The door of this refrigerator hangs on the right, but the cabinet's lower left corner has the same three hinge holes. They are in plain view and would collect dirt, so they need a cover.
- The holes lie on a level line at −21, 0 and +21 mm. Each is 5.5 mm wide in a 0.6 mm painted sheet, with an M5 thread 8 mm deep in steel directly behind.
- Fitted by hand from the front, with no tools and no visible fixing.
- No load beyond a cloth or mop. It must not catch either, and must stand water, detergent and 70% ethanol.
- Room: 35 mm to each side of the middle hole, 15 mm above and below the line, and 10 mm in front of the sheet.
- 12,000 a year.

The threads behind the sheet are already there, so the cover holds itself in them. It is one polypropylene moulding: a plate with two pegs for the outer holes. The middle hole is only covered.

Each peg has a 3.6 mm core, which passes freely into the thread, and three crossed fins 5.1 mm across. The fins clear the 5.5 mm hole in the sheet. In the thread, whose crests leave about 4.2 mm, they are squeezed by some 0.45 mm a side. Polypropylene is soft enough to yield there and grip. The pegs are 3 mm long, so 2.4 mm sits in the thread, three turns.

The plate is 54 × 14 mm and 2 mm thick. It reaches 4 mm below the line of holes, 1.25 mm past their edges, and 10 mm above it. Its front edge is rounded to 1 mm, so that a cloth slides over.

The model, in CadQuery:

```python
"""Hole cover. Plugs the hinge holes of the unused side; the M5 threads bite into the ribs of its pegs."""

import cadquery as cq

WALL = 2
LOWER_PITCH = 21

plate = cq.Sketch().rect(54, 14).vertices().fillet(3).reset()

peg = cq.Sketch().circle(3.6 / 2)
for k in range(3):
    peg = peg.rect(5.1, 0.7, angle=60 * k)
peg = peg.clean()

cover = (
    cq.Workplane("XY", origin=(0, 3, 0))
    .placeSketch(plate)
    .extrude(WALL, taper=2)
    .faces(">Z")
    .edges()
    .fillet(1)
)

pegs = (
    cq.Workplane("XY")
    .placeSketch(*[peg.moved(cq.Location(cq.Vector(s * LOWER_PITCH, 0, 0))) for s in (-1, 1)])
    .extrude(-3)
)

result = cover.union(pegs)
```
